Left post of a glue robot's bridge; cables rise inside it. Zero: bench, mid-width, inner face; x forward, y outward, z up, in mm.
- Base side, inside: M8 at x ±35, z 40 and 120.
- Beam, inside, z 393 to 493: M5 at x −38 and 6, z 400, and x −38, 6 and 38, z 486; 4 mm dowels at x 25.5, z 417 and 466.
- Beam cover on the front edge, x 50: M4 at y 21, z 427 and 459.
- Temperature box on top, z 493: M4 at x ±28, y 22; one cord goes up into it from the hollow at x −17, y 17.
- Glue controller outside: M5 at x ±35, z 274 and 443; 20 mm cable hole at x −10, z 272.
- A 13.5 mm loom and two 5.7 mm cords enter from the base's window, 42 × 26 at x 0, z 80. The loom leaves by a 20 × 30 grommet at x −10, z 469.
- Earth M4 inside: x −26, z 445.
- Head thrust: 120 N sideways.
- 300 a year.

The post must be stiff sideways and still hold a cable duct. An extrusion in 6063-T6 gives both: 100 × 30 mm, 473 mm long, drilled, milled and anodised.

The hollow is 44 × 16.5 mm, so the 13.5 mm loom passes with the cords beside it. Its inner and outer walls are 6 mm thick. On each side 28 mm stays almost solid, and there the M8 bolts and the outer beam screws can be tightened without crushing the section. The two beam screws at x 6 cross the hollow. Their heads go in through the outer wall and bear on the inner one, so they don't squeeze the walls together.

The cable window is 46 mm high and reaches 18 mm above the base's, which gives the cables room to bend upward.

I is about 1.8 × 10⁵ mm⁴. Over the 273 mm between base bolts and beam, held at both ends, 120 N sways it 120 × 273³ / (12 × 69,000 × 1.8 × 10⁵) = 0.016 mm.

CAD program (build123d, mm):

```python
"""Left column. It is built with y outward and mirrored at the end: the finished post lies at y 0 to -30, with -y outward."""

import math
from build123d import *

REAR = (-1, 0, 0)
RIGHT = (0, 1, 0)
LEFT = (0, -1, 0)
UP = (0, 0, 1)
DOWN = (0, 0, -1)
BOTH = (-1, 1)
CUT = Mode.SUBTRACT
CLEAR = {3: 3.4, 4: 4.5, 5: 5.5, 6: 6.6, 8: 9}
COUNTERBORE = {3: 6.5, 4: 7.5, 5: 9.5, 6: 11, 8: 14}
DOWEL_SLIP = 4.03
DOWEL_DEPTH = 6.5
BASE_HALF = 320
SLOT_Z = (40, 120)  # heights of the base side's T-slots, which hold the M8 bolts
WINDOW_X, WINDOW_Z, WINDOW, WINDOW_R = 70, 80, (42, 26), 8  # the cables' way from the base into the left column
COLUMN_EARTH_AT = (44, -BASE_HALF, 445)
COLUMN_X, COLUMN_W, COLUMN_T, COLUMN_Z, COLUMN_BOLTS = 70, 100, 30, 20, 70
COLUMN_VOID, COLUMN_WALL = 22, 6  # half the width of its hollow, and its inner wall
BEAM_TOP = 493
BEAM_SCREWS = [(32, 486), (108, 486), (32, 400)]
BEAM_INNER_SCREWS = [(76, 486), (76, 400)]  # their heads bear on the column's inner wall
BEAM_DOWELS = [(95.5, 417), (95.5, 466)]
CAP_SCREW_Y = 342
X_COVER_SCREW_Y, X_COVER_SCREW_Z = 341, (427, 459)
HARNESS_X = 60
COLUMN_WINDOW_H = 46
BEAM_WAY_Z = 469
BEAM_WAY = (20, 30)
CONTROL_AT = (2, -355, 218)
CONTROL_WAY_Z = 54
CONTROL_WAY_D = 20
CONTROL_SCREWS = [(x, z) for x in (33, 103) for z in (56, 225)]
BOX_FLOOR_SCREWS = 56


def on(point, way=UP, x=None):
    """A place at a point, with its z along a way."""
    return Location(Plane(origin=point, x_dir=x, z_dir=way))


def upright(point, way):
    """A place on a wall that looks along a way, with its y up."""
    return on(point, way, Vector(UP).cross(Vector(way)))


def pair(dx, dy=0, at=(0, 0)):
    return [(at[0] + s * dx / 2, at[1] + s * dy / 2) for s in BOTH]


def oblong(x0, x1, y0, y1, r=0):
    return [(x0, y0, r), (x1, y0, r), (x1, y1, r), (x0, y1, r)]


def centred(size, r, at=(0, 0), play=0):
    return oblong(*[middle + s * (length / 2 + play) for middle, length in zip(at, size) for s in BOTH], r)


def mirrored(half):
    return [*half, *[(-x, *rest) for x, *rest in half[::-1]]]


def shifted(corners, dx, dy):
    return [(x + dx, y + dy, *r) for x, y, *r in corners]


def rod(points, way, d, length, mode=Mode.ADD):
    with Locations(*[on(p, way) for p in points]):
        Cylinder(d / 2, length, align=(Align.CENTER, Align.CENTER, Align.MIN), mode=mode)


def drill(points, way, d, depth):
    rod(points, way, d, depth, CUT)


def counterbore(points, way, thread, depth, sunk):
    drill(points, way, CLEAR[thread], depth)
    drill(points, way, COUNTERBORE[thread], sunk)


def outline(corners):
    """A sketch through corners (x, y) or (x, y, radius)."""
    with BuildSketch() as shape:
        Polygon(*[c[:2] for c in corners], align=None)
        for r in sorted({c[2] for c in corners if len(c) > 2 and c[2]}):
            fillet([v for v in shape.vertices() if any(tuple(c[2:]) == (r,) and math.dist(c[:2], (v.X, v.Y)) < 1e-4 for c in corners)], r)
    return shape.sketch


def prism(plane, corners, length, voids=(), mode=Mode.ADD):
    with BuildSketch(plane) as section:
        add(outline(corners))
        for void in voids:
            add(outline(void), mode=CUT)
    extrude(section.sketch, amount=length, dir=plane.z_dir, mode=mode)


def beam_way(plane, length, play=0, mode=Mode.ADD):
    """The upright slot from the left column into the beam."""
    with BuildSketch(plane) as slot:
        SlotOverall(BEAM_WAY[1] + 2 * play, BEAM_WAY[0] + 2 * play, rotation=90)
    extrude(slot.sketch, amount=length, mode=mode)


CONTROL_MOUNTS = [(CONTROL_AT[0] + x, CONTROL_AT[2] + z) for x, z in CONTROL_SCREWS]


def column(top_screws):
    """Extrusion; x from its middle, y outward from its inner face, z from the bench."""
    w, t = COLUMN_W / 2, COLUMN_T
    section = mirrored([(w, 0, 1), (w, t, 2.5), (29, t), (27.5, t - 1.5)])
    slots = [shifted(mirrored([(2.5, -1), (2.5, 2), (5, 2), (5, 5.5)]), x, 0) for x, _ in pair(COLUMN_BOLTS)]
    void = oblong(-COLUMN_VOID, COLUMN_VOID, COLUMN_WALL, 22.5, 2)
    with BuildPart() as post:
        prism(Plane.XY.offset(COLUMN_Z), section, BEAM_TOP - COLUMN_Z, [*slots, void])
        counterbore([(x, t, z) for x, _ in pair(COLUMN_BOLTS) for z in SLOT_Z], LEFT, 8, t, 10)
        counterbore([(x - COLUMN_X, t, z) for x, z in BEAM_SCREWS], LEFT, 5, t, 5.5)
        counterbore([(x - COLUMN_X, t, z) for x, z in BEAM_INNER_SCREWS], LEFT, 5, t, t - COLUMN_WALL)
        drill([(x - COLUMN_X, 0, z) for x, z in BEAM_DOWELS], RIGHT, DOWEL_SLIP, DOWEL_DEPTH)
        drill([(w, X_COVER_SCREW_Y - BASE_HALF, z) for z in X_COVER_SCREW_Z], REAR, 4, 12)
        drill([(x, CAP_SCREW_Y - BASE_HALF, BEAM_TOP) for x, _ in pair(top_screws)], DOWN, 4, 12)
    return post.part


with BuildPart() as post:
    add(column(BOX_FLOOR_SCREWS))
    drill([(x - COLUMN_X, COLUMN_T, z) for x, z in CONTROL_MOUNTS], LEFT, 5, 15)
    prism(Plane.XZ, centred((WINDOW[0], COLUMN_WINDOW_H), WINDOW_R, (WINDOW_X - COLUMN_X, WINDOW_Z + 8)), -COLUMN_WALL - 2, mode=CUT)
    beam_way(Plane(upright((HARNESS_X - COLUMN_X, 0, BEAM_WAY_Z), LEFT)), -COLUMN_WALL - 2, mode=CUT)
    drill([(HARNESS_X - COLUMN_X, COLUMN_T, CONTROL_AT[2] + CONTROL_WAY_Z)], LEFT, CONTROL_WAY_D, 9)  # leads to the dispense controller
    drill([(COLUMN_EARTH_AT[0] - COLUMN_X, 0, COLUMN_EARTH_AT[2])], RIGHT, 4, 10)
    mirror(about=Plane.XZ, mode=Mode.REPLACE)

result = post.part
```
